In a robot's shoulder, two circuit boards and a 50 W braking resistor need one carrier that also leads their heat into the cast housing, 200 a year. With u and v from the shoulder axis in the mounting face, the housing offers M4 threads on ribs at (-20, 57), (-160, 57), (57, 0) and (-228, 0), in an opening that leaves 66 mm of radius round the axis, under a cover that leaves 65 mm round the axis and round (-171.5, 0); the boards are 148 x 96 mm centred at u -42 and 64 x 90 mm at u -175, on spacers with 5 mm M3 studs 4 mm in from their edges, and the resistor hangs behind at (-135, 8), on M3 screws at (-115, -2.7) and (-155, 18.7). A 20 mm rubber bush for the wiring, two M4 earth screws, the resistor's leads and a view of an oil glass 44 mm behind (-130, -19) must also find a place.

One flat plate does both jobs if it is thick enough to spread heat to its four screws. I take 5 mm of 5052-H32. The spacers' 5 mm studs then end flush with the back and clear the wiring behind.

The outline joins two circles of 63 mm radius, 171.5 mm apart. It stays 3 mm inside the opening round the shoulder axis and 2 mm inside the cover, and still covers both boards. The four M4 screws press it onto the housing's ribs, which is the heat's way out.

The wiring's 20 mm hole goes at (-130, -22), in the gap between the boards. That covers the straight view of the oil glass, so a 14 mm window at (-130, -45) gives a slanting one. The resistor's leads pass through a 9 mm bushed hole at (-185, 53), and a pair of 6 mm holes takes a cable tie.

All features go straight through, so the plate is laser cut and then tapped, with no milling.

The model, in CadQuery:

```python
"""Heat plate. Carries the waist amplifier, the power conditioner and the braking resistor, and leads their heat into the housing."""

import cadquery as cq

CLEAR = {2: 2.4, 2.5: 2.9, 3: 3.4, 4: 4.5, 5: 5.5, 6: 6.6, 10: 11}


def both(*points):
    """The points and their mirror images across the first axis."""
    return [(u, way * v) for u, v in points for way in ((1, -1) if v else (1,))]


def square(u, v):
    return both((u, v), (-u, v))


HUB_SPIGOT_D = 20
LEAD_SEAT = 9
CHAIN_PITCH = 6.35
SPAN_2 = 27
HEAT_T, HEAT_R, HEAT_HOLES, HEAT_BUSH = 5, 63, [(-20, 57), (-160, 57), (57, 0), (-228, 0)], (-130, -22)
HEAT_TIE_U = -62
HEAT_STUDS = [(-135, 30), (-124, 30)]
HEAT_WINDOW = (-130, -45, 14)
RESISTOR_HOLES = [(20, 10.7), (-20, -10.7)]
RESISTOR_AT = (-135, 8)
RESISTOR_LEAD = (-185, 53)
WAIST_BOARD, WAIST_BOARD_U, POWER_BOARD, POWER_BOARD_U = (148, 96), -42, (64, 90), -175
BOARD_EDGE = 4


def corner_holes(board, u=0):
    return [(u + a, b) for a, b in square(board[0] / 2 - BOARD_EDGE, board[1] / 2 - BOARD_EDGE)]


span = SPAN_2 * CHAIN_PITCH
# the resistor sits on the underside, so its second axis is reversed
resistor_holes = [(RESISTOR_AT[0] + u, RESISTOR_AT[1] - v) for u, v in RESISTOR_HOLES]

plate = (
    cq.Workplane("XY")
    .moveTo(-span / 2, 0)
    .slot2D(span + 2 * HEAT_R, 2 * HEAT_R)
    .extrude(HEAT_T)
    .faces(">Z")
    .workplane(origin=(0, 0, 0))
    .pushPoints(HEAT_HOLES)
    .hole(CLEAR[4])
    .pushPoints(corner_holes(WAIST_BOARD, WAIST_BOARD_U) + corner_holes(POWER_BOARD, POWER_BOARD_U))
    .hole(3)
    .pushPoints(resistor_holes)
    .hole(3)
    .pushPoints([RESISTOR_LEAD])
    .hole(LEAD_SEAT)
    .pushPoints([HEAT_BUSH])
    .hole(HUB_SPIGOT_D)
    .pushPoints(both((HEAT_TIE_U, 7)))
    .hole(6)
    .pushPoints(HEAT_STUDS)
    .hole(4)
    .pushPoints([HEAT_WINDOW[:2]])
    .hole(HEAT_WINDOW[2])
)

result = plate
```
